Blown air must not slip back round a fan's mounting plate in an air conditioner, where the plate's upper and lower rims pass the fixed sheets above and below with a gap of 4 mm. The plate is 740 wide; each of these rims is 733 long, centred on it, and offers a flat 12.5 mm wide between its free edge and its bend. The fan slides out for service, so the seal has to stay on the rim and let it pass, in chambers that see dust, damp and -30 to +55 °C, and with two rims on each of two fans the need is 8,000 a year.

A soft strip has to fill a 4 gap and still let the fan slide. I cut it from flat self-adhesive foam with a rule die, which is cheap and leaves clean edges at 8,000 a year.

The foam is 6 thick and is squeezed to 4, by a third. If folding and welding leave the gap 1 wider, 1 of squeeze remains. Foam of 4 would only touch, and would leak at the first deviation.

The strip is 10 wide. It lies wholly on the rim's 12.5 flat, so it neither climbs the bend, where it would peel, nor hangs over the free edge, where it would catch as the fan slides.

At 740 long, it runs 3.5 past each end of the rim to the plate's full width, and so also covers the open corners beside the rim.

The part in FreeCAD (millimetres):

```python
"""Fan seal. On each long rim of a fan plate; it keeps the blown air from coming back round the plate."""

import FreeCAD as App
import Part
from FreeCAD import Vector

FAN_PLATE = (740, 516)
FAN_SEAL_W = 10
FAN_SEAL_T = 6

seal = Part.makeBox(
    FAN_PLATE[0], FAN_SEAL_W, FAN_SEAL_T,
    Vector(-FAN_PLATE[0] / 2, -FAN_SEAL_W / 2, 0),
)

result = seal
Part.show(result)
```
